A gripper's jaw swings through 90 degrees and carries the customer's finger. Take the pivot's centre as datum, x outward and z toward the tip.
- Pivot: a 5.96 mm hardened pin that turns with the jaw, in bushes whose flanges are 19.1 mm apart. It has a groove at mid-length for an M3 set screw and must be removable.
- Drive: a link 10 mm wide, with an eye of 4.7 mm radius and a 6 mm waist, on a 5 x 18 mm dowel at x = 2, z = -10. It points inward, and tilts from 20 degrees toward the tip to 13 degrees away.
- Finger: a 15 mm bar with a round end, on either face, by M6 screws at z = 22 and 34.5.
- Loads: 160 N at z = 40, 0.7 kN from the link, an estimated 3 kN in a jam.
- Room: x from -12 to 10 above z = 2.1. Below that the crosshead at the link's other end, 19.3 mm wide, passes the inner face: its side comes to x = -8.3 at z = -2, its lower corner to x = -5.7 at z = -6.7. Its rod passes at z = -15.5 when open.
- 1,600 a year, cut from bar.

The link's pin and repeated finger changes call for steel. The jaw is milled from 16MnCr5 flat bar, its heel case-hardened, its sides and pin holes ground, and then nickel plated with the pin holes masked.

It is 19 mm wide, which leaves 0.1 mm of end play, 14 mm thick and 39 mm from pivot to tip. Each face has a channel 15 mm wide and 3 mm deep that locates the finger sideways. The 8 mm web between them gives the M6 screws their thread.

The heel is a fork 10.2 mm wide, rounded to 5 mm about the link pin, so it ends at z = -15 and clears the rod. Its inner flank slopes away from z = -2 down and clears the crosshead's corner by nearly 0.6 mm. The fork's root lies at z = -5, 0.3 mm above the link's eye. Further in, it rises at 15 degrees; a level root would foul the link at its steepest tilt.

The dowel is pressed against a 0.8 mm shoulder and driven out through a 4 mm hole. The set screw enters from the outer face, below the channel.

The model, in build123d:

```python
"""Jaw."""

import math
from build123d import *

M3 = (3, 0.5, 2.5, 3.3)
M6 = (6, 1, 5, 6.4)
LEAD = 0.3  # lead-in of holes and spigots
PIVOT_D = 6
JAW_W, JAW_T, JAW_L = 19, 14, 39
JAW_TIP, JAW_EDGE = 0.7, 0.4  # chamfers
CHANNEL_W, CHANNEL_DEPTH, OUTER_CHANNEL_END = 15, 3, 11.5
INNER_CHANNEL_END, CHANNEL_R = 8, 0.5
FINGER_HOLES = (22, 34.5)
HEEL_X, HEEL_Z = 2, -10  # the link's pin
HEEL_KNEE = -2  # where the inner face turns toward the heel
HEEL_R = JAW_T / 2 - HEEL_X
FORK_W, FORK_ROOT = 10.2, -5
FORK_KNEE, FORK_SLOPE = HEEL_X, 15  # the root rises inward and clears the link by 0.3 all through the swing
LINK_PIN_D = 5
PIN_STOP, DRIFT_D = 0.8, 4  # the shoulder that a link pin is pressed against, and the hole to drive it out by


def half_section(*points):
    """A closed outline of (radius, z) points, to be revolved about z."""
    with BuildSketch(Plane.XZ) as section:
        with BuildLine():
            Polyline(*points, close=True)
        make_face()
    return section.sketch


def through_hole(d, length, mouth):
    """A hole along z, centred on the origin and chamfered at both ends."""
    end, edge = length / 2, (mouth - d) / 2
    with BuildPart() as hole:
        revolve(half_section((0, end), (mouth / 2, end), (d / 2, end - edge), (d / 2, edge - end), (mouth / 2, -end), (0, -end)), Axis.Z)
    return hole.part


def pin_seat(width):
    """A link pin's seat across a fork of this width: open toward +y, with a shoulder at its far end."""
    end, r = width / 2, LINK_PIN_D / 2
    with BuildPart() as seat:
        with BuildSketch():
            Polygon((0, -end), (DRIFT_D / 2, -end), (DRIFT_D / 2, PIN_STOP - end), (r, PIN_STOP - end), (r, end - LEAD), (r + LEAD, end), (0, end),
                    align=None)
        revolve(axis=Axis.Y)
    return seat.part


def heel_tangent():
    """Where the jaw's sloping inner flank runs into the round of its heel."""
    dx, dz = -JAW_T / 2 - HEEL_X, HEEL_KNEE - HEEL_Z
    a = math.atan2(dz, dx) + math.acos(HEEL_R / math.hypot(dx, dz))
    return HEEL_X + HEEL_R * math.cos(a), HEEL_Z + HEEL_R * math.sin(a)


def fork_root(x):
    """Height of the root of the jaw's fork at this x."""
    return FORK_ROOT + max(0, FORK_KNEE - x) * math.tan(math.radians(FORK_SLOPE))


t = JAW_T / 2
with BuildPart() as jaw:
    with BuildSketch(Plane.XZ):
        with BuildLine():
            Polyline((t, HEEL_Z), (t, JAW_L - JAW_TIP), (t - JAW_TIP, JAW_L), (JAW_TIP - t, JAW_L), (-t, JAW_L - JAW_TIP),
                     (-t, HEEL_KNEE), heel_tangent())
            ThreePointArc(heel_tangent(), (HEEL_X, HEEL_Z - HEEL_R), (t, HEEL_Z))
        make_face()
    extrude(amount=JAW_W / 2, both=True)
    chamfer([edge for face in jaw.faces().filter_by(Axis.Y) for edge in face.edges()], JAW_EDGE)
    # a channel in each face locates the finger, which two M6 screws hold
    for side, end in ((1, OUTER_CHANNEL_END), (-1, INNER_CHANNEL_END)):
        with BuildSketch(Plane((side * t, 0, JAW_L), x_dir=(0, 0, 1), z_dir=(side, 0, 0))) as channel:
            SlotOverall(2 * (JAW_L - end), CHANNEL_W)
        cutter = extrude(amount=-CHANNEL_DEPTH, mode=Mode.PRIVATE)
        floor = cutter.faces().sort_by(Axis((0, 0, 0), (side, 0, 0)))[0]
        add(cutter.fillet(CHANNEL_R, floor.edges()), mode=Mode.SUBTRACT)
        with BuildSketch(channel.workplanes[0]):
            SlotOverall(2 * (JAW_L - end + LEAD), CHANNEL_W + 2 * LEAD)
        extrude(amount=-LEAD, taper=45, mode=Mode.SUBTRACT)
    with Locations(*[Plane((0, 0, z), z_dir=(1, 0, 0)) for z in FINGER_HOLES]):
        add(through_hole(M6[0], JAW_T - 2 * CHANNEL_DEPTH, M6[3]), mode=Mode.SUBTRACT)
    # fork for the link
    with BuildSketch(Plane.XZ):
        Polygon((JAW_T, FORK_ROOT), (FORK_KNEE, FORK_ROOT), (-JAW_T, fork_root(-JAW_T)), (-JAW_T, -JAW_L), (JAW_T, -JAW_L), align=None)
    extrude(amount=FORK_W / 2, both=True, mode=Mode.SUBTRACT)
    with Locations(Plane.XZ):
        add(through_hole(PIVOT_D, JAW_W, PIVOT_D + 2 * LEAD), mode=Mode.SUBTRACT)
    with Locations((HEEL_X, 0, HEEL_Z)):
        add(pin_seat(JAW_W), mode=Mode.SUBTRACT)
    with Locations(Plane.YZ.offset(t)):
        CounterSinkHole(M3[0] / 2, M3[3] / 2, t, 90)

result = jaw.part
```
